- The inner carrier of a robot's head: it joins face, electronics and nod drive to the neck. Head 280 g, nodding ±12°.
- Origin: nod axis (along x) at the middle plane; y backward, z up; mm.
- Visor: rear face at y = -30. Screws from behind pass through to the face panels at (±38, 94.5) and (±29, -0.2).
- Display, 30 g: rear face at y = -42, holes at x ±43, z 16.5 and 78.5.
- Circuit board: front face at y = -24, holes at x ±27.8, z 36.2 and 79.8.
- Servo: 23.5 × 8 × 17, 0.45 N m stall; case x ±8.5, z ±4, y -19 to 4.5, output toward -x, inserted from behind; its lead leaves underneath.
- Neck: cheeks with inner faces at x = -8.8 and 13.0, within y ±5.7. The second holds a shoulder screw with an M2 thread, which is the idler pivot. Below, the neck's round collar, 21.7 in radius about the z axis, ends at z = -10.5.
- Indoors, warm electronics. 3,000 a year.

Almost everything here faces forward or back, so one moulding that draws along y can hold it all. PC-ABS gives more toughness and heat resistance than plain ABS.

The base is a 1.6 mm plate against the visor. The same four screws clamp plate, visor and face panels. Posts rise in front to the display and behind to the board, and two upright ribs stiffen the plate. Three large windows are cut in it.

The servo lies in a box that grows backward from the plate, braced by two gussets. At stall the box resists 0.45 N m over the case's 23.5 mm, about 19 N at each end. Crush ribs take up the play that would otherwise show as a wobbling head. The wall on the output side is cut away behind y = -7.5, so the neck's cheek can reach the horn.

With the head nodded 12° forward, the underside of the box would clear a collar that ends at z = -10.5 by only 0.1 mm, which moulding tolerances and play in the servo can use up. The box has little to spare: its floor tapers to 1.0 mm at the mouth. The neck's designer is therefore asked to end the collar 0.3 mm lower, at z = -10.8; the gap is then 0.4 mm, and the carrier keeps its shape.

The opposite wall is about 3.6 mm thick at the pivot, to hold a 3 mm long M2 insert. Its hole runs across the draw, so it is drilled afterwards.

CAD program (build123d, mm):

```python
"""Head chassis. Here the nod axis lies at z = 172, not at z = 0; x and y are the brief's."""

import math
from functools import cache
from build123d import *

ADD, CUT, KEEP = Mode.ADD, Mode.SUBTRACT, Mode.INTERSECT
DRAFT = 0.6  # degrees, on ribs, bosses and rims
WALL = 1.6  # the plate
RIB = 1.2
FIT = 0.1  # a side, round what lies in a pocket
LEAD_IN = 0.4  # at the mouths of pockets and bores
BITE = 0.04  # a side, by which the crush ribs grip the servo
PILOT_D, PILOT_DEEP, PILOT_DRAFT, CLEAR_D = 1.7, 6.5, 0.7, 2.3  # the pilot tapers to 1.55
BOSS_D = 4.2
SERVO_L = 23.5
SERVO_T = 8.0
SERVO_H = 17.0
SERVO_NOSE = 4.5
SERVO_TAIL = SERVO_L - SERVO_NOSE
NOD_Z = 172.0
VISOR_Y = -30.0
FACE_SCREWS = [(way * x, z) for x, z in ((38, 266.5), (29, 171.8)) for way in (1, -1)]
DISPLAY = (92.0, 68.0, 1.6, 219.5, -42.0)  # width, height, board, centre height, y of its back
DISPLAY_SCREWS = [(x, DISPLAY[3] + z) for x in (43, -43) for z in (31, -31)]
HEAD_BOARD = (62.0, 50.0, 230.0, -24.0)  # width, height, centre height, y of its underside
BOARD_INSET = 3.2
NOD_TOP = -SERVO_H / 2  # the nod servo's case top, along x
NOD_EAR = 3.8
INSERT_D = 3.0
LEAD_NOTCH = 3.2


def slope(degrees):
    return math.tan(math.radians(degrees))


def rect(x0, x1, z0, z1, r=0):
    return [(x0, z0, r), (x1, z0, r), (x1, z1, r), (x0, z1, r)]


def grown(points, by):
    """A closed run of points, each moved outward."""
    run = [Vector(p[0], p[1]) for p in points]
    hand = math.copysign(1, sum(a.cross(b).Z for a, b in zip(run, run[1:] + run[:1])))
    out = []
    for a, b, c in zip(run[-1:] + run[:-1], run, run[1:] + run[:1]):
        m, n = (Vector(d.Y, -d.X).normalized() * hand for d in (b - a, c - b))
        out.append(b + (m + n) * (by / (1 + m.dot(n))))
    return out


def contour(outline, grow=0.0):
    """A face in XY. The outline lists corners (x, y) or (x, y, radius); a list among them is a spline from corner to corner, a list alone a closed one."""
    flat = [(p, isinstance(item, list)) for item in outline for p in (item if isinstance(item, list) else [item])]
    points = grown([p for p, _ in flat], grow)
    corners = [k for k, (_, smooth) in enumerate(flat) if not smooth]
    if not corners:
        return Face(Wire([Edge.make_spline(points, periodic=True)]))
    runs = [(points + points)[a:b + 1] for a, b in zip(corners, corners[1:] + [corners[0] + len(points)])]
    face = Face(Wire([Edge.make_line(*run) if len(run) == 2 else Edge.make_spline(run) for run in runs]))
    for k in corners:
        if len(flat[k][0]) > 2 and flat[k][0][2]:
            face = face.fillet_2d(flat[k][0][2], [face.vertices().sort_by_distance(points[k])[0]])
    return face


def across(y):
    """The front view's plane, at depth y."""
    return Plane.XZ.offset(-y)


def slab(outline, y0, y1, draft=DRAFT, mode=ADD, grow=0.0, on=across):
    """An outline drawn from y0, where it has its size, to y1. It narrows by the draft, or widens by a negative one."""
    ends = [on(y0) * contour(outline, grow), on(y1) * contour(outline, grow - slope(draft) * abs(y1 - y0))]
    loft(ends, ruled=True, mode=mode)


def post(x, z, d, y0, y1, draft=DRAFT, mode=ADD, on=across):
    """A round boss or hole from y0, where it has its size, to y1."""
    a, b = (on(y).from_local_coords((x, z)) for y in (y0, y1))
    far, plane = d / 2 - slope(draft) * abs(y1 - y0), Plane(a, z_dir=b - a)
    add(Solid.make_cone(d / 2, far, abs(y1 - y0), plane) if draft else Solid.make_cylinder(d / 2, abs(y1 - y0), plane), mode=mode)


def beside(x):
    """The side view's plane, at x."""
    return Plane.YZ.offset(x)


def barrel(d, x0, x1, z, mode=ADD, y=0.0):
    """A plain cylinder along x."""
    post(y, z, d, x0, x1, 0, mode, beside)


def at_each(places):
    """A pattern of places (x, z), or (x, z, y), in the front view."""
    return Locations([(x, sum(y), z) for x, z, *y in places])


def gusset(outline, on, at, root, tip):
    """A thin web with that outline, about the plane on(at). It tapers from the point root to the point tip."""
    plane, rise = on(at), Vector(*tip) - Vector(*root)
    with BuildPart() as web:
        slab(outline, at - 2, at + 2, 0, on=on)
        start, way = plane.from_local_coords(root), plane.from_local_coords(tip) - plane.from_local_coords(root)
        slab(rect(-RIB / 2, RIB / 2, -60, 60), rise.length, 0, -DRAFT, KEEP, on=Plane(start, x_dir=plane.z_dir, z_dir=way).offset)
    return web.part


def crush_ribs(spots, y0, y1, mode=CUT):
    """Half-round ribs from a pocket's mouth y0 down to y1. Each spot is a point (x, z) on what they grip, and the way out of it; a cone leads it in."""
    way = math.copysign(1, y1 - y0)
    with BuildPart() as one:
        post(0, 0, RIB, y0 + way * 3 * LEAD_IN, y1, 0)
        post(0, 0, RIB, y0 + way * 3 * LEAD_IN, y0 + way * LEAD_IN, 20)
    with at_each([(x + out_x * (RIB / 2 - BITE), z + out_z * (RIB / 2 - BITE)) for x, z, out_x, out_z in spots]):
        add(one.part, mode=mode)


def above_and_below(xs, z, thick):
    return [(x, z + way * thick / 2, 0, way) for x in xs for way in (1, -1)]


def at_both_ends(x0, x1, zs):
    return [(x, z, way, 0) for z in zs for x, way in ((x0, -1), (x1, 1))]


def board_holes(wide, high):
    return [(way * (wide / 2 - BOARD_INSET), up * (high / 2 - BOARD_INSET)) for way in (1, -1) for up in (1, -1)]


@cache
def chassis_form():
    """A plate behind the visor, which is the parting: display posts in front; board posts and the nod servo's pocket behind."""
    back, x0, x1 = VISOR_Y + WALL, NOD_TOP - 0.3 - RIB, NOD_TOP + SERVO_H + 0.2 + NOD_EAR
    high = SERVO_T / 2 + 1.5
    (top_x, top_z), _, (low_x, low_z), _ = FACE_SCREWS
    outline = [(low_x + 4, low_z - 3.6, 3), (low_x + 5, 181, 2), (50, 183, 4), (50, 258, 4), (top_x + 3, top_z + 4, 4), (top_x - 8, top_z + 4, 4), (20, 259, 4)]
    with BuildPart() as form:
        slab(outline + [(-x, z, r) for x, z, r in outline[::-1]] + [(-14, low_z - 3.6, 0), (-12, NOD_Z - high - 0.4, 0), (13, NOD_Z - high - 0.4, 0), (15, low_z - 3.6, 0)], VISOR_Y, back, 0)
        for way in (1, -1):
            slab(rect(*sorted((way * 32, way * 44)), 195, 244, 4), VISOR_Y - 1, back + 1, 0, CUT)
            slab(rect(way * 24 - RIB / 2, way * 24 + RIB / 2, 178, 257), back - 0.5, back + 2)
        slab(rect(-14, 14, 221, 243, 4), VISOR_Y - 1, back + 1, 0, CUT)
        with at_each(DISPLAY_SCREWS):
            post(0, 0, BOSS_D + 0.3, VISOR_Y + 0.5, DISPLAY[4])
            post(0, 0, PILOT_D, DISPLAY[4] - 0.2, DISPLAY[4] + PILOT_DEEP, PILOT_DRAFT, CUT)
        with at_each(board_holes(*HEAD_BOARD[:2])):
            post(0, HEAD_BOARD[2], BOSS_D + 0.3, back - 0.5, HEAD_BOARD[3])
            post(0, HEAD_BOARD[2], PILOT_D, HEAD_BOARD[3] + 0.2, VISOR_Y + 1, PILOT_DRAFT, CUT)
        with at_each(FACE_SCREWS):
            post(0, 0, CLEAR_D, VISOR_Y - 1, back + 1, 0, CUT)
        slab(rect(x0 - 0.2, x1 + 0.2, NOD_Z - high - 0.2, NOD_Z + high + 0.2, 1), back - 0.5, SERVO_NOSE)
        for x in (x0 + 2.2, x1 - 2.2):  # gussets
            add(gusset([(back - 0.5, NOD_Z + high - 0.5), (-8, NOD_Z + high - 0.5), (back - 0.5, NOD_Z + 30)], beside, x, (back - 1, NOD_Z), (-7, NOD_Z)))
        case = (NOD_TOP, NOD_TOP + SERVO_H, NOD_Z - SERVO_T / 2, NOD_Z + SERVO_T / 2)
        slab(rect(*case), -SERVO_TAIL - 0.05, 6, -DRAFT, CUT, grow=FIT)
        slab(rect(*case), SERVO_NOSE - LEAD_IN - 0.3, SERVO_NOSE + FIT, -45, CUT)
        crush_ribs(above_and_below((NOD_TOP + 2, NOD_TOP + SERVO_H - 2), NOD_Z, SERVO_T), SERVO_NOSE - 1, -SERVO_TAIL - 0.5, ADD)
        crush_ribs(at_both_ends(*case[:2], [NOD_Z]), -8, -SERVO_TAIL - 0.5, ADD)
        slab(rect(NOD_TOP + 1, NOD_TOP + SERVO_H - 0.3, NOD_Z - SERVO_T / 2 + 0.4, NOD_Z + SERVO_T / 2 - 0.1), VISOR_Y - 1, -SERVO_TAIL + 1, -DRAFT, CUT)
        slab(rect(-LEAD_NOTCH / 2, LEAD_NOTCH / 2, NOD_Z - 8, NOD_Z), -14, 6, -DRAFT, CUT)  # way of the servo's lead
        slab(rect(x0 - 2, NOD_TOP + 0.2, NOD_Z - 8, NOD_Z + 8), -7.5, 6, -DRAFT, CUT)  # room for the neck yoke's cheek
    return form.part


@cache
def make_head_chassis():
    with BuildPart() as chassis:
        add(chassis_form())
        barrel(INSERT_D, 5, 15, NOD_Z, CUT)  # drilled for the pivot screw's insert
    return chassis.part


result = make_head_chassis()
```
